Three thousand times a year we need the rotating sleeve that ties a small drill chuck's hood to its ball thrust row. Take the hood's rear face as datum: ahead of it the hood has an M21 x 0.75 thread to 6 mm and a 19.6 mm centring bore from 7.5 to 10 mm, and it is clamped on with 8 kN; behind it lie 18 balls of 2.5 mm on a 14.55 mm circle at 5.75 mm, then an 11.98 mm journal to turn on, up to a fixed collar at 15 mm. Inside, from the front, goes a 17.07 mm jaw guide with a 2 mm pin standing 1.3 mm out of it, 6 mm ahead of the datum, through which the shell drives it with up to 3 Nm; the jaws push the hood forward with up to 5.7 kN, and 28 mm of diameter is free.

This sleeve carries thrust and centres the hood, so it needs a hard race and ground fits. I turn it from 16MnCr5, case-harden it behind the thread, blacken it, and grind bores, race, pilot and shoulder in one holding.

The front bore is 17.1 mm and ends in a 1.3 mm corner radius, the race. The rear bore is 12 mm, with 0.02 mm of play on the journal. A 22.5 mm band stands over the race and leaves 2.7 mm of wall there; behind it the neck drops to 19.5 mm and ends 0.15 mm short of the collar.

In front, a 19.59 mm pilot centres the hood, so the thread only has to clamp. The relief behind the thread is 19.9 mm across, which leaves 81 mm²; 8 kN stretches it to 100 MPa. A notch 2.3 mm wide and 5.5 mm long, open to the front, lets guide and pin drop in together.

CAD program (build123d, mm):

```python
"""Shell, its front end on z = 0 and z running to the rear; the hood's rear face, the brief's datum, is at z = 10.

The heights in capitals, JAW_Z to COLLAR_Z, count from the hood's nose instead, with the jaws open.
"""

from math import cos, radians, sin
from build123d import *

STROKE = 4.5  # 3.8 for the range, the rest for squeeze and for lost motion in opening
JOURNAL_FIT = 0.02
REGISTER_FIT = 0.01
SHELL_PLAY = 0.15
EDGE, FINE_EDGE = 0.3, 0.15  # chamfers
RELIEF_W, RELIEF_DEPTH = 1.5, 0.2  # run-out for wheel and threading tool
JAW_OUT = 3
BLADE_L = 10.5
HOOD_H = 23.5
HOOD_EDGE = 0.5
HOOD_THREAD = 21
HOOD_THREAD_L = 6
REGISTER_D = 19.6
BAND_D, BAND_H, SHOULDER_H, NECK_D = 22.5, 7.5, 1.8, 19.5
SPIGOT_H, SPIGOT_RELIEF_D = 10, 19.9
NOTCH_W, NOTCH_H = 2.3, 5.5  # for the drive pin
COLLAR_H = 5
LENGTH, PROUD = 44, 0.5
JOURNAL_D = 12
FLANGE_H = 2.5
BOSS_H = 7.5
BALL_D = 2.5
RACE_R = 1.3
CONTACT = 70
BALL_OFF_WALL = RACE_R - (RACE_R - BALL_D / 2) * cos(radians(CONTACT))
BALL_OFF_FLOOR = RACE_R - (RACE_R - BALL_D / 2) * sin(radians(CONTACT))
HEAD_H = 6
JAW_Z = STROKE - JAW_OUT
SCREW_Z = JAW_Z + BLADE_L
BODY_Z = SCREW_Z + HEAD_H
BALL_Z = BODY_Z + BOSS_H + FLANGE_H + BALL_OFF_FLOOR
SHELL_Z = HOOD_H - SPIGOT_H
THREAD_Z = HOOD_H - HOOD_THREAD_L
HOOD_RELIEF_Z = THREAD_Z - RELIEF_W
COLLAR_Z = LENGTH - PROUD - COLLAR_H
SHAFT_D = JOURNAL_D - JOURNAL_FIT
SHELL_BORE = SHAFT_D + 4 * BALL_OFF_WALL  # 17.1, ground to suit the balls
PILOT_D, PILOT_H = REGISTER_D - REGISTER_FIT, HOOD_RELIEF_Z - SHELL_Z
SHELL_H, SHELL_DEPTH = COLLAR_Z - SHELL_PLAY - SHELL_Z, BALL_Z + BALL_OFF_FLOOR - SHELL_Z


def rim(part, d, z):
    """The round edge of that diameter at that height."""
    return [e for e in part.edges().filter_by(GeomType.CIRCLE) if abs(e.radius - d / 2) + abs(e.arc_center.Z - z) < 0.01]


band_top, thread_z, relief_z = SPIGOT_H + BAND_H, PILOT_H + RELIEF_W, SPIGOT_H - RELIEF_W
with BuildPart() as shell:
    with BuildSketch(Plane.XZ):
        Polygon((0, 0), (PILOT_D / 2, 0), (PILOT_D / 2, PILOT_H), (PILOT_D / 2 - RELIEF_DEPTH, PILOT_H),
                (PILOT_D / 2 - RELIEF_DEPTH, thread_z), (HOOD_THREAD / 2, thread_z), (HOOD_THREAD / 2, relief_z),
                (SPIGOT_RELIEF_D / 2, relief_z), (SPIGOT_RELIEF_D / 2, SPIGOT_H), (BAND_D / 2, SPIGOT_H), (BAND_D / 2, band_top),
                (NECK_D / 2, band_top + SHOULDER_H), (NECK_D / 2, SHELL_H), (0, SHELL_H), align=None)
    revolve(axis=Axis.Z)
    with Locations(Plane.YX):
        CounterBoreHole(JOURNAL_D / 2, SHELL_BORE / 2, SHELL_DEPTH)
    fillet(rim(shell, SHELL_BORE, SHELL_DEPTH), RACE_R)  # ball race
    chamfer(rim(shell, HOOD_THREAD, thread_z), HOOD_EDGE)
    chamfer(rim(shell, BAND_D, SPIGOT_H), FINE_EDGE)
    chamfer(rim(shell, PILOT_D, 0) + rim(shell, NECK_D, SHELL_H) + rim(shell, SHELL_BORE, 0) + rim(shell, JOURNAL_D, SHELL_H), EDGE)
    with BuildSketch():  # notch for the drive pin
        Rectangle(BAND_D, NOTCH_W, align=(Align.MIN, Align.CENTER))
    extrude(amount=NOTCH_H, mode=Mode.SUBTRACT)

result = shell.part
```
